Two high-voltage supplies stand on the steel floor of an ozone generator; each needs a housing, so 8,000 a year. It keeps ozone and damp off the board and carries a discharge cell of about 0.25 kg.

Datum: the floor, at the housing's centre; x lengthwise, z up.

- Floor: M4 threads at x ±59.5.
- Board: 100 x 59 x 1.6, screw holes at x −40 and 28, y ±25.5. A transformer 36 x 40, centred at x 28, stands 30 above it. Keep its live underside 5 mm or more off the floor.
- Leads go up at y ±5: 1.8 mm thick at x −45, 3 mm at x 45.
- Cell: feet at z 50, 2.9 mm screws at x ±30, y ±17, reaching 7 down.
- Width: 68 at most.

The board must be easy to reach for repair. Air inside may reach 70 °C.

I turn the housing over: a cup standing mouth down, with the floor as its lid. Two screws through its ears release it, and the board's underside is then open to the workshop.

It is injection moulded in flame-retardant ABS, 105 x 64 x 42 mm with 2 mm walls. The board screws on from below, with its underside 6 mm off the floor. The transformer ends at 37.6 mm, 2.4 under the roof.

Bosses hanging from the roof to the board would be over 30 mm long. Instead, four grooves run down the outside and end in shelves that the board bears on, so the bosses there are only 8 mm high.

Four posts of 8 mm on the roof bring the cell's feet to 50 mm. The cell's screws end inside them and don't pierce the roof. The lead holes have 0.4 mm of play: the leads slide when the board is drawn out, yet little ozone gets in.

The part in FreeCAD (millimetres):

```python
"""Supply case. A cup that stands mouth down on the floor, which shuts the stream of ozone out. It has ears for the floor,
bosses for the board and posts for the plate holder; with the ears' two screws out, it lifts off and the board lies open."""

import math

import FreeCAD as App
import Part
from FreeCAD import Vector

M4_CLEAR = 4.5
WALL, DRAFT = 2, 1
CASE_L, CASE_W, CASE_H = 105, 64, 42
EAR_PITCH, EAR_W, EAR_T = 119, 14, 3
POST_PITCH, POST_SPAN, POST_D, POST_H, PILOT = 60, 34, 6.4, 8, 2.3
POSTS = [(x * POST_PITCH / 2, y * POST_SPAN / 2) for x in (-1, 1) for y in (-1, 1)]
BOARD_T = 1.6
BOARD_Z = 6
SHELF_Z, GROOVE, PILOT_L = BOARD_Z + BOARD_T, 4.4, 8.5
LEAD_X, LEAD_Y, LEAD_PLAY = 45, 5, 0.4
LEAD_D = {-1: 1.8, 1: 3}  # wires at the mains end and at the high-voltage end
TRANSFORMER_X = 28
BOARD_SPAN = 51
BOARD_SCREWS = [(x, y * BOARD_SPAN / 2) for x in (-40, TRANSFORMER_X) for y in (-1, 1)]  # one pair beside the transformer, so the board fits one way only

O, Z = Vector(0, 0, 0), Vector(0, 0, 1)


def bar(bottom_w, top_w, length, height):
    """Bar along Y, centred on the origin, with leaning sides and upright ends."""
    y = -length / 2
    end = Part.makePolygon([
        Vector(-bottom_w / 2, y, 0),
        Vector(-top_w / 2, y, height),
        Vector(top_w / 2, y, height),
        Vector(bottom_w / 2, y, 0),
        Vector(-bottom_w / 2, y, 0),
    ])
    return Part.Face(end).extrude(Vector(0, length, 0))


def case_form(wall=0):
    """Outside of the supply case; with a wall, the room inside it. Four grooves down its sides end on the shelves that carry the board."""
    slope = math.tan(math.radians(DRAFT))
    length, width, height = CASE_L - 2 * wall, CASE_W - 2 * wall, CASE_H - wall
    radius = 2 * WALL - wall
    inset = height * slope
    corner = Part.makeCone(radius, radius - inset, height, O, Z, 90)
    corners = [
        corner.rotated(O, Z, angle).translated(Vector(x * (length / 2 - radius), y * (width / 2 - radius), 0))
        for angle, x, y in ((0, 1, 1), (90, -1, 1), (180, -1, -1), (270, 1, -1))
    ]
    across = bar(length, length - 2 * inset, width - 2 * radius, height)
    along = bar(width, width - 2 * inset, length - 2 * radius, height).rotated(O, Z, 90)
    form = across.multiFuse([along] + corners).removeSplitter()

    groove_w = GROOVE + 2 * wall
    groove_top_w = groove_w + 2 * CASE_H * slope
    groove_l = CASE_W - BOARD_SPAN
    groove_end = Part.makeCone(groove_w / 2, groove_top_w / 2, CASE_H, Vector(0, groove_l / 2, 0), Z, 180)
    groove = bar(groove_w, groove_top_w, groove_l, CASE_H).multiFuse([groove_end, groove_end.rotated(O, Z, 180)])
    grooves = [
        groove.translated(Vector(x, y * CASE_W / BOARD_SPAN, SHELF_Z + WALL - wall))
        for x, y in BOARD_SCREWS
    ]
    form = form.cut(grooves).removeSplitter()
    top_edges = [e for e in form.Edges if e.CenterOfMass.z > height - 0.01]
    return form.makeFillet(WALL - wall / 2, top_edges)


def cones(points, z, bottom_r, top_r, height):
    """Upright cones that stand on the given points at height z."""
    return [Part.makeCone(bottom_r, top_r, height, Vector(x, y, z)) for x, y in points]


def board_pilots():
    return cones(BOARD_SCREWS, SHELF_Z, PILOT / 2 + 0.05, PILOT / 2 - 0.05, PILOT_L)


ear_x, ear_r = EAR_PITCH / 2, EAR_W / 2
ear_outline = Part.Wire([
    Part.LineSegment(Vector(-ear_x, -ear_r, 0), Vector(ear_x, -ear_r, 0)).toShape(),
    Part.Arc(Vector(ear_x, -ear_r, 0), Vector(ear_x + ear_r, 0, 0), Vector(ear_x, ear_r, 0)).toShape(),
    Part.LineSegment(Vector(ear_x, ear_r, 0), Vector(-ear_x, ear_r, 0)).toShape(),
    Part.Arc(Vector(-ear_x, ear_r, 0), Vector(-ear_x - ear_r, 0, 0), Vector(-ear_x, -ear_r, 0)).toShape(),
])
ears = Part.Face(ear_outline).extrude(Vector(0, 0, EAR_T))
ears = ears.cut([Part.makeCylinder(M4_CLEAR / 2, EAR_T, Vector(x, 0, 0)) for x in (-ear_x, ear_x)])
post_pilots = [Part.makeCylinder(PILOT / 2, POST_H, Vector(x, y, CASE_H)) for x, y in POSTS]

case = (
    case_form()
    .fuse(ears)
    .cut(case_form(WALL))
    .multiFuse(cones(POSTS, CASE_H, POST_D / 2, POST_D / 2 - 0.15, POST_H))
    .multiFuse(cones(BOARD_SCREWS, SHELF_Z + WALL, POST_D / 2, POST_D / 2 - 0.15, POST_H))
    .cut(post_pilots)
    .cut(board_pilots())
)
for end, d in LEAD_D.items():  # the leads slide in these holes, so the board can be drawn out
    case = case.cut([
        Part.makeCylinder((d + LEAD_PLAY) / 2, WALL, Vector(end * LEAD_X, y, CASE_H - WALL))
        for y in (-LEAD_Y, LEAD_Y)
    ])

result = case.removeSplitter()
Part.show(result)
```
